A fixed hollow nose with an M100 x 1.5 thread, 5 mm long, carries two wheel bearings, and this nut clamps their inner rings. The last ring's face reaches 108 mm in diameter; bearing thrust can reach 8 kN. When the nut goes on, a ring gear with a 109.6 mm tip circle already surrounds the nose, which is 97.8 mm across beyond the thread. Nut and tool must pass between them. Later a pinion turns across the nut's outer face, starting 6 mm from the bearing. Make 3,000 a year, to run in grease.

The ring gear limits the outside: 108 mm passes its teeth with 0.8 mm all round and covers the bearing ring's face. The pinion limits the height, and 5 mm leaves 1 mm of running gap.

That is just over three turns of thread, which is enough on this diameter. Counting half the height as metal, 8,000/(π x 100 x 2.5) = 10 MPa of shear in C45.

A hook spanner can't reach the rim. Two cuts across the outer face, 6 mm wide and 1.5 mm deep, give four slots for a castellated tube spanner that comes in along the axis. The nut is turned from tube. Bearing face and thread are cut in one holding, so that the face stands square and doesn't tilt the bearing. Medium thread-locker on clean, dry threads keeps the nut from working loose: if it backed off by 1 mm, it would touch the pinion.

The part in CadQuery (millimetres):

```python
"""Lock nut. z runs along the nose toward the pinion, from the middle of the wheel's tread; the bearing's face lies at z = 11.5."""

import cadquery as cq

WHEEL_BEARING = (100, 125, 13)  # 71820 AC, angular contact at 25 degrees
WHEEL_BEARINGS_Z = (-26.5, -1.5)
BEARINGS_END_Z = WHEEL_BEARINGS_Z[1] + WHEEL_BEARING[2]
LOCK_THREAD = 100
LOCK_NUT_D = 108
LOCK_NUT_H = 5
LOCK_SLOT_W, LOCK_SLOT_DEEP, LOCK_SLOT_ANGLES = 6, 1.5, (0, 90)  # across its face, for a castellated tube spanner
LOCK_NUT_Z = (BEARINGS_END_Z, BEARINGS_END_Z + LOCK_NUT_H)


def level(z):
    return cq.Workplane("XY", origin=(0, 0, z))


nut = (
    level(LOCK_NUT_Z[0])
    .circle(LOCK_NUT_D / 2)
    .extrude(LOCK_NUT_H)
    .edges("%CIRCLE")
    .chamfer(0.4)
    .faces(">Z")
    .workplane()
    .hole(LOCK_THREAD)
)
for angle in LOCK_SLOT_ANGLES:
    slot = (
        level(LOCK_NUT_Z[1])
        .transformed(rotate=(0, 0, angle))
        .rect(LOCK_NUT_D + 2, LOCK_SLOT_W)
        .extrude(-LOCK_SLOT_DEEP)
    )
    nut = nut.cut(slot)

result = nut
```
